Please design the piece on the motor shaft that drives the wheel gear in a small toy car. One shaft turn must move the gear by one tooth.

Measure from the shaft's lower end. The shaft is 2 mm across with a 0.3 mm chamfer at its tip, and is knurled to 2.06 mm from 0.5 to 6.2 mm up. The motor's boss ends 10.2 mm up. The gear's axis crosses at right angles, 1.2 mm up and 13 mm to the side. The gear is acetal with 42 straight teeth, module 0.5, pressure angle 20 degrees.

A held wheel stalls the motor at 3.5 N mm and pulls your piece down the shaft with 4.9 N. The hobbyist presses it on by hand, and it must stop at the right height by itself. The moulder has no unscrewing tools. We need 200,000 a year.

One tooth per turn means a single-start worm. The gear's pitch radius is 10.5 mm, so 13 mm between axes leaves a 5 mm pitch diameter and 6 mm outside. It is moulded in PA6, which wears better against acetal than acetal would.

The lead angle is only 5.7 degrees and the flanks lean 20, so a cavity split along the axis releases the thread without unscrewing.

Tooth contact reaches up to 1.4 mm either side of the gear's axis, but the shaft ends 1.2 mm below it. A 0.3 mm lip closes the lower mouth to 1.4 mm. It stops the shaft's tip and carries the thread to 1.5 mm below the axis. The worm is 7 mm long and so covers the whole knurl.

The bore is 1.97 mm, so the knurl's crests bite. Only this grip resists the 4.9 N pull, so it has to be tested. About 0.8 mm of wall remains under the thread.

The model, in CadQuery:

```python
"""Worm. Its lower face is on z = 0, 0.3 mm below the shaft's lower end."""

import math
import cadquery as cq

MODULE, PRESSURE_ANGLE = 0.5, 20
TOOTH_PITCH = math.pi * MODULE
WORM_BACKLASH = 0.13
DEDENDUM = 1.4 * MODULE
WORM_D, WORM_L = 6, 7
WORM_PITCH_D = WORM_D - 2 * MODULE
AXLE_D = 2
AXLE_CHAMFER = 0.3
WORM_BORE = AXLE_D - 0.03  # tighter, as nylon is softer and swells
LIP_T = 0.3  # the worm's lower mouth narrows to a seat for the shaft's pointed end
LEAD_IN = 0.3


def seated_bore_section(diameter, length):
    """Half section of a bore along z with a lead-in at the top, and a lip at z = 0 that stops the shaft's pointed end."""
    r, lip_r = diameter / 2, AXLE_D / 2 - AXLE_CHAMFER
    return (
        cq.Workplane("XZ")
        .polyline([(0, 0), (lip_r, 0), (lip_r, LIP_T), (r, LIP_T + r - lip_r), (r, length - LEAD_IN), (r + LEAD_IN, length), (0, length)])
        .close()
    )


# One start, right-handed
root_r, out_r = WORM_PITCH_D / 2 - DEDENDUM, WORM_D / 2 + 0.1
root_w, out_w = [TOOTH_PITCH / 2 + WORM_BACKLASH + (2 * r - WORM_PITCH_D) * math.tan(math.radians(PRESSURE_ANGLE)) for r in (root_r, out_r)]
bore = seated_bore_section(WORM_BORE, WORM_L).revolve(360, (0, 0, 0), (0, 1, 0))
section = (
    cq.Sketch()
    .polygon([(root_r, -root_w / 2), (out_r, -out_w / 2), (out_r, out_w / 2), (root_r, root_w / 2), (root_r, -root_w / 2)])
    .vertices("<X")
    .fillet(0.3 * MODULE)
)
helix_turn = cq.Wire.makeHelix(TOOTH_PITCH, TOOTH_PITCH, WORM_PITCH_D / 2).Edges()[0]
helix = cq.Wire.assembleEdges(
    [helix_turn.translate(cq.Vector(0, 0, turn * TOOTH_PITCH)) for turn in range(-1, math.ceil(WORM_L / TOOTH_PITCH) + 1)]
)
groove = (
    cq.Workplane("XZ", origin=(0, 0, -TOOTH_PITCH))
    .placeSketch(section)
    .sweep(helix, isFrenet=True, clean=False)
)

worm = (
    cq.Workplane("XY")
    .circle(WORM_D / 2)
    .extrude(WORM_L)
    .rotate((0, 0, 0), (0, 0, 1), 90)
    .cut(groove, clean=False)
    .cut(bore, clean=False)
)

result = worm
```
